A heated aluminium well, 165 x 239 mm inside with 1.5 mm walls, hangs by this part under a steel deck, which it must not touch. Seen from the well's centre, the deck's opening is 187.5 x 262 mm; its underside lies 4 mm above this part's top face. A lid of 185 x 257 mm comes down through the opening and needs a ledge. A sponge gasket 6.5 mm wide runs round the opening and fills the gap. Four M4 studs come down from the deck at x ±60, y ±144, each with insulating rings of 12 mm diameter above and below. Gasket and full well together pull with 245 N. Make 600 a year, for use at up to 99 °C.

Three jobs fall on one level: ledge for the lid, face for the gasket, and hanger. A single flat frame does all three, laser cut from 3 mm 5052 aluminium and welded to the well.

- Its opening matches the well, 165 x 239 mm, so the lid rests on 10 mm at the sides and 9 mm at the ends.
- The main outline, 202 x 276.5 mm, carries the gasket with 0.75 mm to spare.
- The studs lie outside the gasket, so the frame grows ears there, 138 mm wide and 306 mm over both. Spilt wax can't reach the studs.
- Holes of 6 mm leave 1 mm round each stud; metal touches only the insulating rings.

Each stud carries 61 N, 23 mm from the well's wall. With 40 mm of width working, that is 1,400 / 60 = 23 MPa. Sheet half as thick would reach 94 MPa, about the yield of this alloy next to a weld.

The model, in CadQuery:

```python
"""Well rim, centred on the well. Its underside, on the well's edge, lies at z = 0."""

import cadquery as cq

STUD_HOLE = 6
GASKET_W = 6.5
RIM_T = 3
WELL_LID_W = 185
WELL_LID_D = 257
WELL_MOUTH = (WELL_LID_W + 2.5, WELL_LID_D + 5)
WELL_W = 165
WELL_D = 239
WELL_STUDS = (120, 288)


def rounded_plate(width, depth, radius):
    return (
        cq.Workplane("XY")
        .box(width, depth, RIM_T, centered=(True, True, False))
        .edges("|Z")
        .fillet(radius)
    )


rim = (
    rounded_plate(*[size + 2 * GASKET_W + 1.5 for size in WELL_MOUTH], 4)
    .union(rounded_plate(*[size + 18 for size in WELL_STUDS], 4))
    .cut(rounded_plate(WELL_W, WELL_D, 1.5))
    .faces(">Z")
    .workplane(origin=(0, 0, 0))
    .rarray(*WELL_STUDS, 2, 2)
    .hole(STUD_HOLE)
)

result = rim
```
